- Outer side wall of a tracked robot's hull; carries two axle bearings and the track's guide. 500 a year, outdoors.
- Datum: midway between the axles, at their height; forward and up are positive, in mm.
- Flanged bearings 22 x 7 at ±168, 0; the rear one takes 730 N.
- Deck underside at +63, floor top at -21, both 6 thick and ending at ±208.5. Both have 7.8 x 6.7 holes at ±43.5, ±127, ±196. The deck is notched to ±32.8 about the middle.
- End plates' tabs (7.6 x 6 ± 0.25) arrive at ±196, heights -7 and +49.
- Cable strip 3.2 thick at +20, tabs 8 wide at ±48, ±182.
- Guide posts, M4: ±87, heights -8.5 and +44.5.
- Switch mount, 21 x 3.2, lies in the top edge at +63.5.
- Accessory patterns (14 hole, 4 holes on 16 and 32 squares) at 0, +94 and -224, +21; at the front only two M4 holes, at +208, heights +5 and +37.
- Plates are joined with 4.2 mm thread-forming screws.

Everything here lies in one plane, so the wall is a single routed plate of 6 mm ABS. The thickness suits the bearings: 4.8 mm of each outer ring bears in the plate between the chamfers, and 730 N / (22 x 4.8 mm) is 7 MPa, which ABS carries. The seats are 21.92 mm for a press fit, chamfered 0.4 mm on the side where the bearings enter.

Top and bottom edges carry six split tabs each. A 4.2 mm screw cuts its thread in the 3.2 mm slit, so no nuts or brackets are needed. The tabs are 5.6 mm long and stay below the face of thin sheet.

In the middle an upright passes the deck's notch and rises to +117.5, enough to frame the upper pattern. At the rear a nose runs out to -245 round the other one. Beyond the ends of deck and floor the wall takes their full height as well.

A step 21.2 mm wide and 3.4 mm deep holds the switch mount under the deck.

The part in build123d (millimetres):

```python
"""Right plate."""

import math
from build123d import *

PITCH = 24
STRAIGHT_LINKS = 14
AXLE_Y = STRAIGHT_LINKS * PITCH / 2
STANDOFF_Y, STANDOFF_Z = 87, (-8.5, 44.5)
PLATE = 6
THIN = 3.2
FLOOR = -21  # top of the bottom plate; air passes between it and the motors
WALL_H = 84
CEILING = FLOOR + WALL_H
MID = FLOOR + WALL_H / 2
END_Y = 196
DECK_Y = 208.5
SIDE_TAB_Y = (-127, -43.5, 43.5, 127)
CORNER_TAB_Z = (MID - 28, MID + 28)
EAR_BASE, EAR_TIP, EAR_TOP, EAR_PORT_Z = 31.5, 27, 117.5, 94
FRONT_Y, FRONT_HOLE_Y = -216, -208
NOSE_Y, NOSE_ROOT_Y, NOSE_H, NOSE_PORT_Y = 245, 215, 30, 224
STRIP_Z, STRIP_TAB_Y, STRIP_TAB = 20, (-182, -48, 48, 182), 8
PLAY = 0.1  # a side, between two routed edges
SHEET_TOLERANCE = 0.25  # of the thickness, as the sheet is bought; it is not faced
SHEET_PLAY, THIN_PLAY = SHEET_TOLERANCE + PLAY, 0.2  # a side, where a plate's or a strip's raw faces enter another plate
ROUTED_R = 1.6  # inside corners and the reliefs beside tabs, for a 3 mm cutter
RELIEF_D, RELIEF_IN = 2, 0.7  # drilled in the corners of square holes
TAB_W, TAB_H = 7.6, 5.6  # they end below the face of the thinnest sheet
TAB_HOLE = (TAB_W + 2 * PLAY, PLATE + 2 * SHEET_PLAY)
SLIT_W, SLIT_DEPTH = 3.2, 7.5
PORT_D, PORT_HOLE, SMALL_SQUARE, LARGE_SQUARE = 14, 4.1, 16, 32
SWITCH_Y = -63.5
MOUNT_TAB = 21
BEARING_SEAT = 21.92  # a press fit in ABS
SIGNS = (-1, 1)


def corners_at(sketch, points):
    return [v for v in sketch.vertices() if any(math.hypot(v.X - x, v.Y - y) < 0.01 for x, y in points)]


def slits(places, depth):
    with Locations(*places):
        SlotOverall(2 * depth, SLIT_W, rotation=90, mode=Mode.SUBTRACT)


def split_tabs(places):
    """A pair of prongs at each place, pointing along its y, with a relief at each root so that the shoulder seats."""
    half, lead = TAB_W / 2, 0.5
    with Locations(*places):
        Polygon((-half, 0), (half, 0), (half, TAB_H - lead), (half - lead, TAB_H), (lead - half, TAB_H), (-half, TAB_H - lead), align=None)
        with GridLocations(TAB_W + 2 * ROUTED_R, 0, 2, 1):
            Circle(ROUTED_R, mode=Mode.SUBTRACT)
    slits(places, SLIT_DEPTH)


def square_holes(places, length, width):
    """Rectangular holes whose corners are drilled out."""
    with Locations(*places):
        Rectangle(length, width, mode=Mode.SUBTRACT)
        with GridLocations(length - 2 * RELIEF_IN, width - 2 * RELIEF_IN, 2, 2):
            Circle(RELIEF_D / 2, mode=Mode.SUBTRACT)


def tab_holes(places):
    square_holes(places, *TAB_HOLE)


def holes(places, diameter):
    with Locations(*places):
        Circle(diameter / 2, mode=Mode.SUBTRACT)


def square(side, x=0, y=0):
    return [(x + i * side / 2, y + j * side / 2) for i in SIGNS for j in SIGNS]


def ports(places, squares=(SMALL_SQUARE, LARGE_SQUARE)):
    holes(places, PORT_D)
    holes([p for x, y in places for side in squares for p in square(side, x, y)], PORT_HOLE)


def strip_slots():
    with Locations(*[(y, STRIP_Z) for y in STRIP_TAB_Y]):
        SlotCenterToCenter(STRIP_TAB + 2 * PLAY, THIN + 2 * THIN_PLAY, mode=Mode.SUBTRACT)


def switch_notch(x):
    """The step in a wall's top edge on which the switch mount lies."""
    with Locations((x, CEILING)):
        Rectangle(MOUNT_TAB + 2 * PLAY, 2 * (THIN + THIN_PLAY), mode=Mode.SUBTRACT)
        with Locations((0, -THIN - THIN_PLAY)), GridLocations(MOUNT_TAB + 2 * PLAY - 2 * ROUTED_R, 0, 2, 1):
            Circle(ROUTED_R, mode=Mode.SUBTRACT)


def lead_in(part, diameter):
    """Chamfers the bearing seats on the side from which the bearings are pushed in."""
    rims = part.edges().filter_by(GeomType.CIRCLE).group_by(Axis.Z)[-1]
    chamfer([e for e in rims if abs(2 * e.radius - diameter) < 0.01], 0.4)


def at(x, y, angle=0):
    return Location((x, y), angle)


STANDOFF_HOLES = [(s * STANDOFF_Y, z) for s in SIGNS for z in STANDOFF_Z]


def outer_outline():
    """The left wall from outside: two holes at the front, the upright in the middle, the pointed nose at the rear."""
    lobe, top, low = DECK_Y + 3 * PLAY, CEILING + PLATE, FLOOR - PLATE
    front = [(FRONT_Y, top), (FRONT_Y, low)]
    nose = [(NOSE_ROOT_Y, low), (NOSE_Y, MID - NOSE_H), (NOSE_Y, MID + NOSE_H), (NOSE_ROOT_Y, top)]
    ear = [(EAR_BASE, CEILING), (EAR_BASE, top), (EAR_TIP, EAR_TOP), (-EAR_TIP, EAR_TOP), (-EAR_BASE, top), (-EAR_BASE, CEILING)]
    with BuildSketch() as side:
        Polygon(*front, (-lobe, low), (-lobe, FLOOR), (lobe, FLOOR), (lobe, low), *nose, (lobe, top), (lobe, CEILING), *ear, (-lobe, CEILING), (-lobe, top), align=None)
        fillet(corners_at(side, front + nose), 5)
        fillet(corners_at(side, ear[2:4]), 3)
        holes([(s * (lobe - ROUTED_R), z) for s in SIGNS for z in (FLOOR, CEILING)] + [(s * (EAR_BASE + ROUTED_R), CEILING) for s in SIGNS], 2 * ROUTED_R)
        tabs = (-END_Y, *SIDE_TAB_Y, END_Y)
        split_tabs([at(y, CEILING) for y in tabs] + [at(y, FLOOR, 180) for y in tabs])
        tab_holes([at(s * END_Y, z, 90) for s in SIGNS for z in CORNER_TAB_Z])
        ports([(0, EAR_PORT_Z), (NOSE_PORT_Y, MID)])
        holes([(FRONT_HOLE_Y, MID + s * LARGE_SQUARE / 2) for s in SIGNS] + STANDOFF_HOLES, PORT_HOLE)
        holes([(s * AXLE_Y, 0) for s in SIGNS], BEARING_SEAT)
        strip_slots()
    return side.sketch


with BuildPart() as plate:
    with BuildSketch():
        add(mirror(outer_outline(), Plane.YZ, mode=Mode.PRIVATE))
        switch_notch(-SWITCH_Y)
    extrude(amount=PLATE, dir=(0, 0, 1))
    lead_in(plate, BEARING_SEAT)

result = plate.part
```
